- Backs up two cable sockets on the lid of an outdoor connection box, where plugs are pushed in and pulled out by hand.
- Datum: the centre of the lid's outer face, x across, y up.
- Lid: 80 × 165 mm aluminium, 3 mm thick.
- Sockets: M16 barrels at x = ±17, y = 55, through this part and the lid. Each has a 20 mm collar outside, a nut inside, and 15 mm of thread.
- Lid screws with 7.6 mm heads at (±34.5, 77) and (±36, 0) must stay reachable.
- Rain and gloved hands.
- 5 a year.

The sockets' own nuts can clamp this plate, so it needs no screws. It is a flat 2 mm piece of 5052, cut by laser and tumbled, because hands touch its edges.

With the lid it makes 5 mm of metal under the collars, where the plugs work. Lid, plate and a 3 mm nut take 8 mm of the sockets' 15 mm of thread.

The two holes are 16.2 mm: the barrels drop through, and the 20 mm collars still cover the gap all round.

Metal on metal would not keep rain out: water running down the lid would creep in behind the plate's top edge and through the 0.1 mm gap round the barrels into the box. So when the plate is fitted, a 2 mm bead of neutral-cure silicone goes round each hole, both between lid and plate and under the collar, before the nuts are tightened. The faces are wiped with alcohol first, and a socket that is changed later needs fresh beads.

Sides and top reach as far out as the lid allows. At 78 mm it stops 1 mm inside each edge of the lid. Its top at y = 72 leaves 1.2 mm to the upper screws' heads, and its bottom at y = 27 is well clear of the middle ones. The lid therefore comes off with plate and sockets still on it. The corners have a 2 mm radius.

The part in FreeCAD (millimetres):

```python
"""Socket plate."""

import FreeCAD as App
import Part
from FreeCAD import Vector

SHEET = 2
BOX_W = 80
BOX_SOCKETS = [(-17, 55), (17, 55)]
SOCKET_PLATE = (27, 72)

# bedded in silicone round each hole, as are the sockets' collars
y0, y1 = SOCKET_PLATE
plate = Part.makeBox(BOX_W - 2, y1 - y0, SHEET, Vector(1 - BOX_W / 2, y0, 0))
corners = [e for e in plate.Edges if abs(e.CenterOfMass.z - SHEET / 2) < 1e-6]
plate = plate.makeFillet(2, corners)
for x, y in BOX_SOCKETS:
    plate = plate.cut(Part.makeCylinder(16.2 / 2, SHEET, Vector(x, y, 0)))

result = plate
Part.show(result)
```
